A servo motor's rotor core is a stack of steel sheets, slid onto the shaft from the rear. Its rear end needs a part that keeps the stack closed and gives the balancing machine metal to drill away. Axial positions are from the core's end face.

- Shaft seat: 40 mm across, ground, running 7 mm past the core.
- The shaft's keyway ends inside the core, 2 mm before its end face.
- Core: 69 mm across. Magnets lie on it, from 69 to 75 mm, flush with its end, and must not be bridged by steel.
- The stator's bore is 77 mm.
- 3,000 rpm in both directions, with frequent reversals; the rotor gets hot.
- It must never work loose, and no thread or clip is allowed for on the shaft.
- 5,000 a year.

With no thread or clip to hold it, the ring is shrunk on. Its bore is 0.06 mm smaller than the 40 mm seat. Both parts are steel, so heat does not loosen the fit.

That shrink stresses the bore to 210,000 x 0.06 / 40 = 315 MPa, close to the yield of plain C45. I use 42CrMo4, turned, with its bore ground because the whole grip hangs on 0.06 mm.

At 5 mm thick it stays on the 7 mm of free seat. A flat-bottomed hole 8 mm across and 4 mm deep at 28 mm radius takes out 1.6 g, a correction of about 44 g mm, and there is room for several. The balancer needs a flat-bottomed drill for it: an ordinary 118 degree point reaches 2.4 mm further and would run through the ring into the core.

The outside is 68 mm, half a millimetre a side inside the magnets, so the steel does not short their ends. Chamfers of 0.5 mm on all edges help the hot ring start on its seat.

The part in FreeCAD (millimetres):

```python
"""Balance ring. Closes the rotor's stack, and is drilled where the balancer asks"""

import FreeCAD as App
import Part
from FreeCAD import Vector

LEAD = 0.5                       # lead-in chamfers
CORE_BORE = 40
BALANCE_D = 68
BALANCE_T = 5
BALANCE_PRESS = 0.06

seat = CORE_BORE

part = Part.makeCylinder(BALANCE_D / 2, BALANCE_T)
part = part.cut(Part.makeCylinder((seat - BALANCE_PRESS) / 2, BALANCE_T))
part = part.makeChamfer(LEAD, [e for e in part.Edges if isinstance(e.Curve, Part.Circle)])

result = part
Part.show(result)
```
